A toy's mecanum wheel is closed by this visible half. z is measured from the wheel's middle plane, away from the car; mm.

- It meets an inner half that already holds eight rollers, 45 degrees apart, axes at radius 20.5; the one at +x runs along (0, -1, 1). Rollers are 10.4 across and 19.7 long, on steel pins 1.5 x 26, whose free ends must all enter at once.
- The inner half's post ends at z 2 on the axis and takes a 2 mm tapping screw, 8 long, with a head 3.8 across.
- Its four driving ribs, at ±x and ±y, 1.34 wide, reach z 2.5 between radius 10.3 and 13.5.
- Rollers touch the floor at radius 25.7; the hub never may, even between rollers.
- Load: 33 N radial and 0.08 N m for the whole wheel.
- 100,000 a year, in a children's room.

Eight loose pin ends have to find eight pockets in one push. I make the pockets 1.56 mm wide, an easy fit on the pins, and flare their mouths at 20 degrees a side to about 2.4 mm at the lugs' round undersides, which catches a pin end up to 0.45 mm off to either side. A pin that leans a little still goes home.

ABS gives a clean visible face. The disc has eight hooked lobes reaching radius 24.5, short of the floor, with V-shaped facets between them. Lugs behind the lobes stand 0.2 mm off the rollers' ends.

One screw closes the wheel. Its head sits down a 4.5 mm bore on a 1.5 mm floor, so it stays sunk and the screw has 6.5 mm left to bite in the inner post. The floor's underside at z 2 meets that post.

The screw shouldn't carry torque. Four notches, 1.5 mm wide, in the drum's rim take the driving ribs with 0.08 mm of play on each side. A dished centre with six spokes finishes the face.

The part in CadQuery (millimetres):

```python
"""Outer hub A."""

from math import cos, radians, sin, tan
import cadquery as cq

DRAFT = 0.6
WALL = 1.5
RIB = 1.2
CLEAR_D = 2.3
ROLLERS, ROLLER_SLANT, ROLLER_ORBIT = 8, 45, 20.5
ROLLER_L = 19.5
ROLLER_FLOAT = 0.3
ROLLER_PIN_D = 1.5
ROLLER_PIN_L = 26
POCKET_PLAY = 0.06
POCKET_FLARE = 20
HUB_FACE, HUB_SKIN, HUB_LOW, LOBE_R = 13, 1.8, 4.5, 24.5
LOBE = [(21.5, -7), (21.3, -14), (22.2, -18.5), (LOBE_R, -23), (24, -28), (23.2, -32), (21.8, -35)]  # radius, angle from the roller
FACET_APEX, FACET_CORNER, FACET_DEPTH = (15.5, -38.5), (23.8, -21), 3.3
LUG_R = 2.3
RING_TOP_R, RING_R, RING_FLOOR = 15, 12.7, 11
DISH_R, DISH_NOTCH_R, DISH_FLOOR, DISH_SPOKES, DISH_TURN = 9.8, 8.3, 7.5, 6, 6
CAP_R, CAP_TOP, CAP_BORE = 3.9, 9.5, 4.5
DRUM_R, HUB_POST_D, HUB_SEAT, HUB_DOGS, DOG_H = 14.3, 7.4, 2, 4, 2.5


def polar(r, angle):
    return r * cos(radians(angle)), r * sin(radians(angle))


def around(part, count=ROLLERS, start=0):
    """Copies of a part, turned evenly about Z."""
    return [part.rotate((0, 0, 0), (0, 0, 1), start + 360 * k / count) for k in range(count)]


def straight(d, z0, z1):
    """A disc from z0 to z1."""
    return cq.Workplane("XY", origin=(0, 0, z0)).circle(d / 2).extrude(z1 - z0)


def drafted(d, z0, z1, x=0, y=0, draft=DRAFT):
    """A disc from z0 to z1; it narrows by the draft on the way."""
    h = abs(z1 - z0)
    cone = cq.Solid.makeCone(d / 2, d / 2 - h * tan(radians(draft)), h, cq.Vector(x, y, z0), cq.Vector(0, 0, (z1 - z0) / h))
    return cq.Workplane(obj=cone)


def turned(points):
    """Revolves a profile of (radius, z) about Z."""
    return cq.Workplane("XZ").polyline(points).close().revolve(360, (0, 0, 0), (0, 1, 0))


ROLLER_PLANE = cq.Plane((ROLLER_ORBIT, 0, 0), (1, 0, 0), (0, -sin(radians(ROLLER_SLANT)), cos(radians(ROLLER_SLANT))))
LUG_FACE = ROLLER_L / 2 + ROLLER_FLOAT


def star_prism(top):
    """The hub's outline of eight hooked lobes."""
    places = [*LOBE, (LOBE[0][0], LOBE[0][1] - 360 / ROLLERS)]
    a, b, c, d, e, f, g, h = (cq.Vector(*polar(r, angle), 0) for r, angle in places)

    # the core: its flats run on under the hooks
    corners = []
    for k in range(ROLLERS):
        turn = cq.Location(cq.Vector(0, 0, 0), cq.Vector(0, 0, 1), -360 * k / ROLLERS)
        for v in (a, b + (b - a) * 0.3, g + (g - h) * 0.1):
            corners.append((turn * cq.Location(v)).toTuple()[0][:2])
    star = cq.Workplane("XY", origin=(0, 0, HUB_LOW)).polyline(corners).close().extrude(top - HUB_LOW, taper=DRAFT)

    # one hook: round on its back, hollow in front
    front, back = cq.Edge.makeThreePointArc(b, c, d), cq.Edge.makeThreePointArc(d, e, f)
    inner, outer = g + (g - f), f + (f - g) * 3
    hook = (
        cq.Workplane("XY", origin=(0, 0, HUB_LOW))
        .polyline([(inner.x, inner.y), (outer.x, outer.y), (b.x + 5, b.y + 1.1), (b.x - 4, b.y + 1.1)])
        .close()
        .extrude(top - HUB_LOW, taper=DRAFT)
        .intersect(drafted(2 * back.radius(), HUB_LOW, top, back.arcCenter().x, back.arcCenter().y))
        .cut(drafted(2 * front.radius(), HUB_LOW, top, front.arcCenter().x, front.arcCenter().y, -DRAFT))
    )
    for lobe in around(hook):
        star = star.union(lobe)
    return star


def nose_prism(top):
    """The outline of one lug's nose, where it looks out from under its lobe."""
    y, w = ROLLER_PLANE.zDir.y * LUG_FACE, LUG_R - 0.2
    return (
        cq.Workplane("XY", origin=(ROLLER_ORBIT, y, HUB_LOW))
        .polyline([(-w, -2), (w - 0.6, -2), (w, -1), (w, 0.3), (w - 0.8, 1.1), (0.4, 1.45), (-w, 0.3)])
        .close()
        .extrude(top - HUB_LOW, taper=DRAFT)
    )


def facet_cutter():
    """The V-shaped notch between two lobes."""
    apex = cq.Vector(*polar(*FACET_APEX), HUB_FACE)
    root = cq.Vector(*polar(*LOBE[-1]), HUB_FACE - FACET_DEPTH)
    corners = [cq.Vector(*polar(r, a), HUB_FACE) for r, a in (FACET_CORNER, (LOBE[0][0], LOBE[0][1] - 360 / ROLLERS))]
    points = [root, *(c + (c - root) * 0.1 for c in corners)]
    far = [apex + (v - apex) * 2 for v in points]
    tips = [apex, *far]
    faces = [
        cq.Face.makeFromWires(cq.Wire.makePolygon([v for j, v in enumerate(tips) if j != left_out], close=True))
        for left_out in range(4)
    ]
    return cq.Workplane(obj=cq.Solid.makeSolid(cq.Shell.makeShell(faces)).fix())


def hub_star():
    """The faceted disc with its eight lugs and its drum, the same on both halves of a wheel."""
    under = HUB_FACE - HUB_SKIN
    # round below the roller's pin, and widening toward the disc
    lug_plane = cq.Workplane(ROLLER_PLANE).workplane(offset=LUG_FACE)
    lug = lug_plane.circle(LUG_R).extrude(10).union(
        cq.Workplane(lug_plane.plane)
        .polyline([(-LUG_R + 0.02, -0.1), (LUG_R - 0.02, -0.1), (LUG_R + 0.3, 10), (-LUG_R - 0.3, 10)])
        .close()
        .extrude(10)
    )

    facet = facet_cutter()
    hollow = straight(2 * LOBE_R + 4, 0, under)
    for tool in around(facet.translate((0, 0, -HUB_SKIN))) + around(lug):
        hollow = hollow.cut(tool)

    nose = nose_prism(under).intersect(
        cq.Workplane(ROLLER_PLANE).workplane(offset=LUG_FACE).circle(LUG_R).extrude(6)
    )

    p = star_prism(HUB_FACE)
    p = p.cut(turned([(FACET_CORNER[0] - 0.1, HUB_FACE), (LOBE_R + 0.3, HUB_FACE - 4), (LOBE_R + 3, HUB_FACE - 4), (LOBE_R + 3, HUB_FACE)]))
    for tool in around(facet):
        p = p.cut(tool)
    p = p.cut(hollow)
    for tip in around(nose):
        p = p.union(tip)
    floor = RING_FLOOR - HUB_SKIN
    p = p.union(turned([(0, floor), (DRUM_R - WALL - 0.1, floor), (DRUM_R - WALL + 0.05, 0), (DRUM_R - 0.1, 0), (DRUM_R + 0.05, floor + 0.5), (DRUM_R + 1, under + 0.2), (0, under + 0.2)]))
    return p.cut(turned([(0, RING_FLOOR), (RING_R, RING_FLOOR), (RING_TOP_R, HUB_FACE), (0, HUB_FACE)]))


def pin_pockets(play):
    """The pockets in which the pins' ends lie; they go in along the axle, through a flared mouth."""
    r, end = (ROLLER_PIN_D + play) / 2, ROLLER_PIN_L / 2 + 0.05
    wide = r + LUG_R * tan(radians(POCKET_FLARE))
    way_in = (
        cq.Workplane(ROLLER_PLANE)
        .workplane(offset=LUG_FACE - 3)
        .moveTo(-r, 0)
        .lineTo(-r, -r)
        .lineTo(-wide, -r - LUG_R)
        .lineTo(-wide, -8)
        .lineTo(wide, -8)
        .lineTo(wide, -r - LUG_R)
        .lineTo(r, -r)
        .lineTo(r, 0)
        .threePointArc((0, r), (-r, 0))
        .close()
        .extrude(end + 6 - (LUG_FACE - 3))
    )
    top, low = (ROLLER_PLANE.toWorldCoords((0, v, end)) for v in (r + 0.5, -r))
    limit = (
        cq.Workplane("YZ")
        .polyline([(top.y, top.z), (low.y, low.z), (low.y, 0), (0, 0), (0, top.z)])
        .close()
        .extrude(2 * LOBE_R)
    )
    return around(way_in.intersect(limit))


def dish(more, depth):
    """The notched dish, sunk by depth into the ring's floor."""
    z = RING_FLOOR - depth
    bar = cq.Workplane("XY", origin=(0, 0, z)).rect(2 * (DISH_R + 1), 2 * (3 + more)).extrude(depth)
    bar = bar.intersect(straight(2 * (DISH_R + more), z, RING_FLOOR))
    body = straight(2 * (DISH_NOTCH_R + more), z, RING_FLOOR)
    for k in range(DISH_SPOKES // 2):  # each bar makes two opposite notches
        body = body.union(bar.rotate((0, 0, 0), (0, 0, 1), DISH_TURN + 360 * k / DISH_SPOKES))
    return body


def dome(rise):
    """Revolves the dome round the hub's cap, higher by rise."""
    return (
        cq.Workplane("XZ")
        .moveTo(CAP_R - 0.5, DISH_FLOOR - 0.5)
        .lineTo(DISH_NOTCH_R - 0.3, DISH_FLOOR - 0.5)
        .lineTo(DISH_NOTCH_R - 0.3, DISH_FLOOR + rise - 0.05)
        .threePointArc((6, CAP_TOP - 1.3 + rise), (CAP_R - 0.5, CAP_TOP - 0.9 + rise))
        .close()
        .revolve(360, (0, 0, 0), (0, 1, 0))
    )


def make_outer_hub_a():
    spoke = (
        cq.Workplane("XY")
        .polyline([(2, -0.7), (DISH_R, -1.5), (DISH_R, 1.5), (2, 0.7)])
        .close()
        .extrude(HUB_FACE)
    )
    p = hub_star()
    for pocket in pin_pockets(POCKET_PLAY):
        p = p.cut(pocket)
    p = p.union(drafted(2 * (DISH_R + WALL), RING_FLOOR - 1, DISH_FLOOR - WALL))
    p = p.cut(dish(0.5, 0.5))
    p = p.cut(dish(0, 2.4))
    p = p.cut(turned([(0, DISH_FLOOR), (DISH_NOTCH_R - 0.2, DISH_FLOOR), (DISH_NOTCH_R - 0.1, RING_FLOOR), (0, RING_FLOOR)]))
    p = p.union(dome(0))
    for wedge in around(spoke, DISH_SPOKES, DISH_TURN):
        p = p.union(dome(0.35).intersect(wedge))
    p = p.union(straight(2 * CAP_R, DISH_FLOOR - 0.5, CAP_TOP - 0.4))
    p = p.union(straight(2 * CAP_R - 1.6, DISH_FLOOR, CAP_TOP))
    p = p.union(drafted(HUB_POST_D, DISH_FLOOR - 1, HUB_SEAT))
    p = p.cut(drafted(CAP_BORE, CAP_TOP, HUB_SEAT + WALL))
    p = p.cut(straight(CLEAR_D, HUB_SEAT, HUB_SEAT + WALL))
    # notches for the inner hub's ribs
    notch = cq.Workplane("XY", origin=(DRUM_R - 3, 0, 0)).box(4, RIB + 0.3, DOG_H + 0.2, centered=(False, True, False))
    for dog in around(notch, HUB_DOGS):
        p = p.cut(dog)
    return p


result = make_outer_hub_a()
```
